This oil-filled body brakes a cabinet door: the hinge arm pushes its front end back and down, while the piston inside stands still. Origin: cup centre at the door's back face; y rearwards; depths into the cup.

- Cup: floor 10.2 deep; two steps 11.7 mm apart, y −4.6 to 4.6, their tops 3.3 deep and their edges rounded 1.4 mm; well 16.8 mm wide ahead of them, 21 mm behind; rear wall at y 16.6. A lid lies 2.4 deep behind y 4.8; its front lips, which start 3 mm either side of the middle, reach 3.4 deep at y 3.8 to 4.2.
- The body slides 4.1 mm back, and a spring of up to 4 N returns it; it must stop by itself at rest.
- Piston: 5.3 mm diameter, 1.5 mm thick, front face at y 3.8, 6.4 deep. Rings ahead of it take 1.95 mm, and the 4.8 mm return spring at least 2.55 mm when squeezed.
- Behind it: a seal with a 5.8 mm free lip, at y 5.8 to 6.3 at rest and 0.3 mm further back in the bore at full stroke, then a welded acetal cap with a 6.2 mm plug, 0.8 mm long, and a 7.2 mm flange, 0.8 mm thick, behind the body.
- Braking should grow along the stroke. Peak pressure 80 bar.
- 2,000,000 yearly.

Acetal slides well on steel and welds to the cap, and moulding gives bore, guides and stops in one shot.

The bore is the brake. It is 5.6 mm at the rear and narrows with 0.5 degrees of draft, so the gap at the piston's front edge falls from 0.085 to 0.05 mm a side over the stroke. It ends at y −4.8, just where the squeezed spring needs it.

The body is 7.6 mm wide and high, leaving about 1 mm of wall. At 80 bar the inner wall sees about 25 MPa, acceptable for an instant.

Rails, 11.2 mm across, guide it between the steps. Wings 14.8 mm across catch behind them at y 4.6 and set the rest position. The front face leans back 32 degrees, so the arm's push also holds the body down.

The top edges are rounded 3.4 mm from y −1 back, to pass under the lid's lips. At 2.7 mm they overlap them by 0.01 mm, and by 0.18 mm when the body lies against one step, 0.25 mm off the middle, so the body rubs there; 3.4 mm leaves 0.1 mm even then. The lips reach no further forward on the body than y −0.3, so the front edge, where the arm pushes, keeps its 2.7 mm.

The mouth is 6.0 mm, wider than the seal's lip, with a 15 degree lead-in. A groove in its top lets air and spare oil past until the seal is home.

CAD program (CadQuery, mm):

```python
"""Damper cylinder."""

from math import cos, radians, sin
import cadquery as cq

CUP_T = 0.8
CUP_DEPTH = 11
FLOOR = CUP_T - CUP_DEPTH
STEP_Y = 4.6
BODY_W, BODY_H, BODY_R, NOSE_Y, NOSE_TOP, NOSE_SLOPE, NOSE_R = 7.6, 7.6, 2.7, -8.2, -5.2, 32, 0.6
LID_Y, LID_R = -1, 3.4  # behind this y the top edges are rounded further, to pass under the lid's lips
RAIL_HALF, RAIL_Z, RAIL_T = 5.6, -6.6, 1.5
BODY_REAR, WING_HALF, WING_L = 11.2, 7.4, 1.8  # the wings stop on the steps
BORE_D = 5.6
BORE_END = -4.8
BORE_DRAFT = 0.5
MOUTH_D, LEAD_IN = 6, 15  # the mouth is wider than the seal's free lip
VENT_W, VENT_END = 0.8, 6.7  # air and spare oil pass the seal here until it is home; it is filled warm, with the rod pushed in
CAP_PLUG = 0.8
AXIS_Z = FLOOR + BODY_H / 2


def rounded(corners):
    """A sketch from (x, y) or (x, y, radius) corners."""
    points = [c[:2] for c in corners]
    shape = cq.Sketch().polygon(points + points[:1])
    for x, y, r in (c for c in corners if len(c) > 2):
        shape = shape.reset().vertices(cq.selectors.NearestToPointSelector((x, y, 0))).fillet(r)
    return shape.reset()


def mirrored(corners):
    """A whole outline from its right half."""
    return corners + [(-c[0], *c[1:]) for c in corners[::-1]]


def bore():
    """The drafted bore with its mouth, lead-in and vent groove."""
    mouth, plug = (cq.Workplane("XZ", origin=(0, y, AXIS_Z)) for y in (BODY_REAR, BODY_REAR - CAP_PLUG))
    room = mouth.circle(BORE_D / 2).extrude(BODY_REAR - BORE_END, taper=BORE_DRAFT)
    room = room.union(mouth.circle(MOUTH_D / 2).extrude(CAP_PLUG))
    room = room.union(plug.circle(MOUTH_D / 2).extrude(1, taper=LEAD_IN))
    vent = mouth.center(0, (MOUTH_D - VENT_W) / 2 - 0.02).circle(VENT_W / 2).extrude(BODY_REAR - VENT_END)
    return room.union(vent)


side, top = BODY_W / 2, FLOOR + BODY_H
nose = cq.Plane(
    origin=(0, NOSE_TOP, top),
    xDir=(1, 0, 0),
    normal=(0, cos(radians(NOSE_SLOPE)), -sin(radians(NOSE_SLOPE))),
)

front, rear = (rounded(mirrored([(side, FLOOR, 1.6), (side, RAIL_Z - RAIL_T, 0.4), (WING_HALF, RAIL_Z - RAIL_T),
                                 (WING_HALF, RAIL_Z), (side, RAIL_Z, 0.4), (side, top, r)])) for r in (BODY_R, LID_R))
plan = rounded(mirrored([(RAIL_HALF, NOSE_Y, 1.2), (RAIL_HALF, STEP_Y, 0.3), (WING_HALF + 1, STEP_Y), (WING_HALF + 1, STEP_Y + WING_L),
                         (RAIL_HALF, STEP_Y + WING_L, 0.4), (RAIL_HALF, BODY_REAR, 0.5)]))

body = (
    cq.Workplane("XZ", origin=(0, BODY_REAR, 0))
    .placeSketch(rear)
    .extrude(BODY_REAR - LID_Y)
    .union(cq.Workplane("XZ", origin=(0, LID_Y, 0)).placeSketch(front).extrude(LID_Y - NOSE_Y + BODY_H))
    .cut(cq.Workplane(nose).rect(60, 60).extrude(-30))
)
body = body.faces("<Y").edges().fillet(NOSE_R)
body = body.intersect(
    cq.Workplane("XY", origin=(0, 0, FLOOR)).placeSketch(plan).extrude(BODY_H + 1, both=True)
)

result = body.cut(bore())
```
